This part joins a 62 kg robot arm to the plate on top of its lift column. Datum: the plate's upper face and the arm's vertical axis.

- Plate: six M10 threads on a 210 mm circle, the first at 30°; two 8 mm dowels, standing 8 mm proud, at x ±95, y -10.
- Arm: a spigot of 165.9 mm, 24 mm long, hangs from a 180 mm collar. It has eight radial M8 threads 12 mm from the collar's face, the first at 22.5°. A 3 mm dowel stands 5 mm out of the collar at 0°, radius 86.5 mm.
- The collar's face is at most 100 mm above the plate.
- A power socket faces outward at 120°: flange 40 mm square, M4 screws on a 32 mm square, body 31 mm. Its cores run up the middle.
- Loads: in a hard stop up to 1,280 N m of tilting or of twist; 850 N of weight.
- The arm must come off with ordinary keys. 300 a year.

Everything here is round except the socket's seat, so the foot is turned from thick 6061 tube, 90 mm high. It flares from a 180 mm neck, flush with the arm's collar, to a 248 mm rim with a 30 mm radius that leads the bending into the bolts.

The worst tilt pulls one M10 with 4 x 1,280 / (6 x 0.21) = 4.1 kN, an easy load. Pockets of 20 mm are sunk through the flare to a 14 mm pad, so each head sits flat and a key reaches it from above.

Above, a 166 mm socket takes the spigot. Its wall is 7 mm, enough to bury the countersunk M8 heads.

One dowel gets a round hole and the other a 13 mm slot, so they locate without fighting over their spacing.

For the power socket, a 48 mm flat is milled 89 mm from the axis, between two bolts. It leaves at least 9 mm of wall for the M4 threads round a 32 mm opening.

The part in CadQuery (millimetres):

```python
"""Foot."""

import math
import cadquery as cq

CLEARANCE = {3: 3.4, 4: 4.5, 5: 5.5, 6: 6.6, 8: 9, 10: 11, 12: 13.5}
SUNK_HEAD = 2.24  # ISO 10642: head over thread diameter
PIN_PLAY = 0.02  # of the hole that slips over a dowel
LEAD_IN = 0.5
COLLAR = 3  # output flange: its collar
RING_SCREWS = 8
NECK, SOCKET, SOCKET_DEPTH = 180, 166, 24  # J1 and J2
RING_SCREW, RING_AT, RING_PIN = 8, 12, (3, 8)
FOOT_D, FOOT_H, FOOT_RIM, FOOT_WAIST, FOOT_BORE, FOOT_FLARE = 248, 90, 10, 50, 160, 30
FOOT_CIRCLE, FOOT_BOLTS, FOOT_HOLE, FOOT_POCKET, FOOT_PAD = 210, 6, 10.5, 20, 14
DOWEL = 8
DOWEL_SPAN = 190
DOWEL_OFF = 10
DOWEL_DEPTH = 9
DOWEL_SLOT = 13
SOCKET_ANGLE, SOCKET_X, SOCKET_Z, SOCKET_SEAT, SOCKET_HOLE = 120, 89, 38, (48, 11), 32  # the arm's connector, on a flat at the foot's back
SOCKET_SCREWS = 32
SOCKET_L = 22


def polar(radius, angle):
    return radius * math.cos(math.radians(angle)), radius * math.sin(math.radians(angle))


def circle_of(diameter, count, phase=0):
    return [polar(diameter / 2, phase + 360 * k / count) for k in range(count)]


def radially(radius, z, angle):
    """A workplane beside a cylinder, with its z pointing outward."""
    return cq.Workplane(cq.Plane(origin=(*polar(radius, angle), z), xDir=(0, 0, -1), normal=(*polar(1, angle), 0)))


def foot_section():
    """The half section, from corners (radius, z)."""
    bore, rim, neck, socket = FOOT_BORE / 2, FOOT_D / 2, NECK / 2, SOCKET / 2
    ledge = FOOT_H - SOCKET_DEPTH - 2
    return [
        (bore, 1), (bore + 1, 0),
        (rim - LEAD_IN, 0), (rim, LEAD_IN),
        (rim, FOOT_RIM),
        (neck + 12, FOOT_FLARE - 2),
        (neck, FOOT_WAIST + 14),
        (neck, FOOT_H - 0.3), (neck - 0.3, FOOT_H),
        (socket + LEAD_IN, FOOT_H), (socket, FOOT_H - LEAD_IN),
        (socket, ledge), (bore, ledge),
    ]


foot = cq.Workplane("XZ").polyline(foot_section()).close().revolve(360, (0, 0, 0), (0, 1, 0))

# the rounded corners of the flare: radius and height of the edge, fillet
for edge_r, edge_z, fillet in (
    (FOOT_D / 2, FOOT_RIM, 3),
    (NECK / 2 + 12, FOOT_FLARE - 2, FOOT_FLARE),
    (NECK / 2, FOOT_WAIST + 14, 10),
):
    foot = (
        foot.edges("%CIRCLE")
        .filter(lambda e: abs(e.radius() - edge_r) < 1e-3 and abs(e.Center().z - edge_z) < 1e-3)
        .fillet(fillet)
    )

top = cq.Workplane("XY", origin=(0, 0, FOOT_H))
base = cq.Workplane("XY")

bolts = circle_of(FOOT_CIRCLE, FOOT_BOLTS, 30)
foot = foot.copyWorkplane(top).pushPoints(bolts).cboreHole(FOOT_HOLE, FOOT_POCKET, FOOT_H - FOOT_PAD)

# dowels: a round hole and a slot
foot = (
    foot.copyWorkplane(base)
    .pushPoints([(-DOWEL_SPAN / 2, -DOWEL_OFF)])
    .circle((DOWEL + PIN_PLAY) / 2)
    .cutBlind(DOWEL_DEPTH)
)
foot = (
    foot.copyWorkplane(base)
    .pushPoints([(DOWEL_SPAN / 2, -DOWEL_OFF)])
    .slot2D(DOWEL_SLOT, DOWEL + PIN_PLAY)
    .cutBlind(DOWEL_DEPTH)
)

# countersunk screws round the neck, cut from 1 mm outside it
for k in range(RING_SCREWS):
    place = radially(NECK / 2 + 1, FOOT_H - RING_AT, (k + 0.5) * 360 / RING_SCREWS)
    foot = foot.copyWorkplane(place).cskHole(
        CLEARANCE[RING_SCREW], SUNK_HEAD * RING_SCREW + 2, 90, depth=(NECK - SOCKET) / 2 + 2
    )

# in the socket's face, for the dowel in the collar
foot = (
    foot.copyWorkplane(top)
    .pushPoints([((NECK + SOCKET) / 4, 0)])
    .hole(RING_PIN[0] + PIN_PLAY, RING_PIN[1] - COLLAR + 1)
)

# the connector's flat, hole and screws
seat = radially(SOCKET_X, SOCKET_Z, SOCKET_ANGLE)
socket_flat = cq.Sketch().rect(SOCKET_SEAT[0], SOCKET_SEAT[0]).vertices().fillet(SOCKET_SEAT[1])
foot = foot.copyWorkplane(seat).placeSketch(socket_flat).cutBlind(FOOT_D / 2 - SOCKET_X)
foot = foot.copyWorkplane(seat).hole(SOCKET_HOLE, SOCKET_L)
foot = foot.copyWorkplane(seat).rarray(SOCKET_SCREWS, SOCKET_SCREWS, 2, 2).hole(4, SOCKET_L)

result = foot
```
